Carries the two end buffers of a belt-driven slide.

- Datum: the trough's back is z = 0, its centreline y = 0, and the buffers' seat is x = 0. The slide comes from +x.
- Two flat seats at z = 14, from y = 27 to 42.5 on each side, end at shoulders. Each has an M6 thread at x = -10, y = ±35.
- The belt runs through between the seats: y up to ±17.1, z from 17.5 to 32.5. It never stops for this part.
- Buffers: M4 studs 6 mm long, at y = ±9, z = 49.
- A cover lies at z = 62. A pulley starts at x = -22.
- Worst case: 20 kg at 0.5 m/s, stopped in 8 mm with the motor still pulling 105 N. That is about 850 N over both buffers.
- 300 a year, indoors.

The buffers sit above the belt and the seats lie beside it, so the part is an arch. It is milled from a 6061 block and anodised.

The arch is 54 mm wide and open up to z = 36, 3.5 mm over the belt. Above it a beam 22 mm high, up to z = 58, carries two M4 threads 8 mm deep. The part is 20 mm thick, short of the pulley, and 84.8 mm wide, which leaves 0.1 mm to each shoulder.

The blow acts 35 mm above the seats: 850 x 35 = 29,800 N·mm. The screws stand 10 mm from the edge it tips over, so each takes about 1,490 N, which is light for M6. Each leg, 15.4 x 20 mm less its bore, sees about 15 MPa.

The screws pass down through the legs from counterbores 12 mm deep. Their heads are then out of the cover's way, and the part lifts out upward.

The part in CadQuery (millimetres):

```python
"""Stop bridge."""

import cadquery as cq

TROUGH_SEAT = 14
TROUGH_LANE = 27
RAIL_Y = 35
BUFFER_STUD = 6
BUFFER_AT = (9, 49)
STOP_T, STOP_ARCH, STOP_TOP, STOP_SINK = 20, 36, 58, 12
RAILS = {  # width, height, hole pitch, screw, counterbore depth, height over block, gap, block width, length, holes along, across, depth
    15: (15, 15, 60, 4, 5.3, 28, 4.3, 34, 61.4, 26, 26, 5),
    12: (12, 8, 25, 3, 4.5, 13, 3, 27, 34.7, 15, 20, 3.5),
    9: (9, 6.5, 20, 3, 3.5, 10, 2, 20, 40, 16, 15, 3)}
METRIC = {3: (0.5, 2.5, 3.4, 6.5, 5.5, 5.7, 2.5), 4: (0.7, 3.3, 4.5, 8.5, 7, 7.6, 3), 5: (0.8, 4.2, 5.5, 10, 8.5, 9.5, 4),
          6: (1, 5, 6.6, 11, 10, 10.5, 5), 8: (1.25, 6.8, 9, 15, 13, 14, 6)}
BOTH = (-1, 1)


def tap(body, places, size, depth):
    """Blind threads, drilled two pitches deeper."""
    pitch, core = METRIC[size][:2]
    return body.pushPoints(places).cboreHole(core, size, depth, depth + 2 * pitch)


def counterbore(body, places, size, sink):
    return body.pushPoints(places).cboreHole(METRIC[size][2], METRIC[size][3], sink)


BUFFER_SEATS = [(side * BUFFER_AT[0], BUFFER_AT[1]) for side in BOTH]
STOP_SCREWS = [(-STOP_T / 2, side * RAIL_Y) for side in BOTH]
RAIL_EDGE = RAIL_Y + RAILS[15][0] / 2

arch = (
    cq.Workplane("YZ")
    .rect(2 * TROUGH_LANE, 2 * STOP_ARCH)
    .extrude(-STOP_T)
    .edges("|X")
    .fillet(6.5)
)

bridge = (
    cq.Workplane("XY", origin=(-STOP_T / 2, 0, TROUGH_SEAT))
    .box(STOP_T, 2 * (RAIL_EDGE - 0.1), STOP_TOP - TROUGH_SEAT, centered=(True, True, False))
    .cut(arch)
)
bridge = counterbore(bridge.faces(">Z").workplane(origin=(0, 0, 0)), STOP_SCREWS, 6, STOP_SINK)
bridge = tap(bridge.faces(">X").workplane(origin=(0, 0, 0)), BUFFER_SEATS, 4, BUFFER_STUD + 2)

result = bridge
```
